The forefinger pulls this part of a pistol-shaped game controller. It turns about a cross pivot and works a switch. Datum: pivot axis on the housing's middle plane, x forward, y up, in mm.
- Each housing half has a socket on the pivot axis, 5.2 across at 10 from the middle plane, widening inward by 0.6° a side, mouth at 2.75.
- The part passes a slot 8.6 wide, y -33 to -23. Front stop: x 13.3. Rear end: on the line from (0.6, -23) to (-0.7, -33), solid only from y -29 to -26. Stroke: 7°.
- Finger guard from (11, -51.9) to (17, -51.2).
- Return spring along x at y -19.5: 5.4 outside, 0.5 wire, from a seat at x -7.6, 11 long at rest.
- Switch button, free top at (-17.9, -19.3), pressed backward and 30° upward: 1.6 N, 1.0 travel. It may bear 5 N at most, though a finger can squeeze with 100 N.
- 300,000 a year.

The switch must click every time yet never feel the finger's 100 N, so something has to yield between them. I injection mould the trigger in acetal, which makes a good spring and runs well in a plastic socket, and part the tool on the middle plane.

A leaf reaches from the hub to the switch, 5 wide and tapering from 2.2 to 1.3 thick. At full stroke it bends 1.4 mm and presses with about 3.4 N. Over 20.5 mm that is 3.4 x 20.5 / (5 x 2.2²/6) = 17 MPa at the root.

The blade is 7.6 wide, which leaves 0.5 a side in the slot. Behind its front rim it thins to a 3.2 web, so there is no thick lump to sink. Its back meets the slot's rear end, which takes the squeeze. The pegs reach 11 mm each way, 5.0 across near their chamfered tips, and a hole cores them. A tapered peg, 5 long, holds the spring's end coil.

The model, in CadQuery:

```python
"""Trigger. A rimmed blade on a thin neck; the cored hub carries the pivot pegs and the tapered leaf that presses the switch.
Here the pivot stands at (78, 131), not at the origin; x is forward, y up, and z = 0 the middle plane."""

import cadquery as cq
from math import atan2, copysign, degrees, radians, tan

DRAFT, RIB_DRAFT = tan(radians(1.5)), tan(radians(0.6))
PLAY = 0.1
LEAD = 0.7
UNDER = -0.5  # bodies start just past the middle plane and are trimmed to it
ON_REAR = cq.Location((39, 108.3, 0), (0, 0, 1), 60)  # the housing's sloping rear face, from its foot
BOARD = 1.6  # thickness of the circuit board that carries the switch
PAD_UP = 21.5
PAD_DEEP = 10
ON_PAD = ON_REAR * cq.Location((PAD_UP, -PAD_DEEP, 0))
TRIGGER_BACK, TRIGGER_FRONT, TRIGGER_Z, WEB_Z = 81.4, 91.3, 3.8, 1.6
TRIGGER = [(99.4, 77.8, 1.5), (90.6, 94, 22), (TRIGGER_FRONT, 105, 20), (TRIGGER_FRONT, 116, 1), (TRIGGER_BACK, 116, 1), (TRIGGER_BACK, 100, 4), (88.2, 86, 14)]
TRIGGER_PANEL = [(94, 81.5), (88.2, 94.5, 22), (88.8, 103.4, 0.6), (78, 103.4), (78, 81.5)]
TRIGGER_POCKET = (83.2, 105.3, 89.5, 118)
PIVOT, PIVOT_D, PIVOT_BORE, PIVOT_LONG, HUB, STROKE = (78, 131), 5, 2.4, 11, 3.8, 7  # from this pivot the leaf's tip moves within 15° of the button's line
SPRING_Y = 111.5
SPRING_D = 5.4
SPRING_WIRE = 0.5
SPRING_PEG = 5
SWITCH_UP = -8
SWITCH_HIGH = 5
SWITCH_TRAVEL = 1
FINGER_D, FINGER_Z, FINGER_ROOT, FINGER_THICK, OVERTRAVEL = 3, 2.5, 6, (2.2, 1.3), 1.4  # the finger is a leaf of 2.4 N/mm, which bends by the overtravel
PULLED = cq.Location((*PIVOT, 0), (0, 0, 1), -STROKE) * cq.Location((-PIVOT[0], -PIVOT[1], 0))
ON_SWITCH = ON_PAD * cq.Location((SWITCH_UP, -BOARD, 0), (1, 0, 0), 90)
FINGER_TIP = PULLED.inverse * ON_SWITCH * cq.Location((0, 0, SWITCH_HIGH - SWITCH_TRAVEL - OVERTRAVEL + FINGER_D / 2))
FINGER = cq.Vector(*FINGER_TIP.toTuple()[0]) - cq.Vector(*PIVOT, 0)
ON_FINGER = cq.Location((*PIVOT, 0), (0, 0, 1), degrees(atan2(FINGER.y, FINGER.x)))


def box(x0, y0, x1, y1, radius=0.0):
    return [(x0, y0, radius), (x1, y0, radius), (x1, y1, radius), (x0, y1, radius)]


def outline(corners, z, inset=0.0):
    """An anticlockwise outline with rounded corners as a wire at height z, moved in by inset."""
    corners = [(*c, 0)[:3] for c in corners]
    points = [cq.Vector(x, y, z) for x, y, _ in corners]
    ways = [(b - a).normalized() for a, b in zip(points, points[1:] + points[:1])]
    bends, edges = [], []
    for k, p in enumerate(points):
        u, v, radius = ways[k - 1], ways[k], corners[k][2]
        p = p + cq.Vector(0, 0, 1).cross(u + v) * (inset / (1 + u.dot(v)))
        turn = atan2(u.cross(v).z, u.dot(v))
        reach = (radius - copysign(inset, inset * turn)) * tan(abs(turn) / 2) if radius else 0
        bends.append((p - u * reach, u, p + v * reach, reach))
    for k, (start, way, end, reach) in enumerate(bends):
        if (start - bends[k - 1][2]).Length > 1e-5:
            edges.append(cq.Edge.makeLine(bends[k - 1][2], start))
        if reach:
            edges.append(cq.Edge.makeTangentArc(start, way, end))
    return cq.Wire.assembleEdges(edges)


def pad(corners, top, edge=0.0):
    """A drafted block on an outline, its top edge rounded."""
    wires = [outline(corners, z, z * DRAFT) for z in (UNDER, top)]
    block = cq.Workplane(obj=cq.Solid.makeLoft(wires, True))
    return block.faces(">Z").edges().fillet(edge) if edge else block


def prism(corners, tip, root=20):
    """A slot: it has the outline at height tip, and widens with its draft toward root."""
    wires = [outline(corners, tip), outline(corners, root, -abs(root - tip) * RIB_DRAFT)]
    return cq.Workplane(obj=cq.Solid.makeLoft(wires, True))


def pin(plane, d, tip, root, long):
    """A drafted pin along the plane's y axis, whose end tapers by LEAD a side over long."""
    knee = tip + long * (1 if root > tip else -1)
    foot = d / 2 + abs(root - knee) * RIB_DRAFT
    return (
        plane.polyline([(0, root), (foot, root), (d / 2, knee), (d / 2 - LEAD, tip), (0, tip)])
        .close()
        .revolve(360, (0, 0, 0), (0, 1, 0))
    )


neck = [(TRIGGER_BACK + 0.7, 114), (TRIGGER_FRONT - 0.7, 114), (TRIGGER_FRONT - 0.7, 119, 6), (PIVOT[0] + 2.2, PIVOT[1] + 2), (PIVOT[0] - 1, PIVOT[1] - 2), (TRIGGER_BACK + 0.7, 118.5, 4)]
side = [(FINGER.Length, FINGER_THICK[1] / 2), (FINGER_ROOT - 1, FINGER_THICK[0] / 2, 4), (1.8, HUB, HUB), (-HUB, HUB, HUB)]
bore = SPRING_D - 2 * SPRING_WIRE

finger = pad(side + [(x, -y, *r) for x, y, *r in side[::-1]], FINGER_Z).union(
    cq.Workplane("XY", origin=(FINGER.Length, 0, UNDER)).circle(FINGER_D / 2).extrude(FINGER_Z + PLAY - UNDER)
)
pivot = pin(cq.Workplane("XZ", origin=(*PIVOT, 0)), PIVOT_D, PIVOT_LONG, UNDER, long=1)
# the spring's end coil, 4.4 inside, slips over the root of this peg, 4.37 across
peg = pin(cq.Workplane("YX", origin=(TRIGGER_BACK, SPRING_Y, 0)), bore - PLAY / 2, -SPRING_PEG, 1, long=SPRING_PEG - 1)
pivot_bore = cq.Solid.makeCone(
    PIVOT_BORE / 2, PIVOT_BORE / 2 + (20 - 2 * UNDER) * RIB_DRAFT, 20 - 2 * UNDER, cq.Vector(*PIVOT, 2 * UNDER), cq.Vector(0, 0, 1)
)

trigger = (
    pad(TRIGGER, TRIGGER_Z, edge=0.6)
    .cut(prism(TRIGGER_PANEL, WEB_Z))
    .cut(prism(box(*TRIGGER_POCKET, 1), WEB_Z))
    .union(pad(neck, WEB_Z))
    .union(pivot)
    .union(cq.Workplane(obj=finger.val().moved(ON_FINGER)))
    .union(peg)
    .cut(cq.Workplane(obj=pivot_bore))
    .intersect(cq.Workplane("XY").box(400, 400, 50, centered=(True, True, False)))
    .mirror("XY", union=True)
)

result = trigger
```
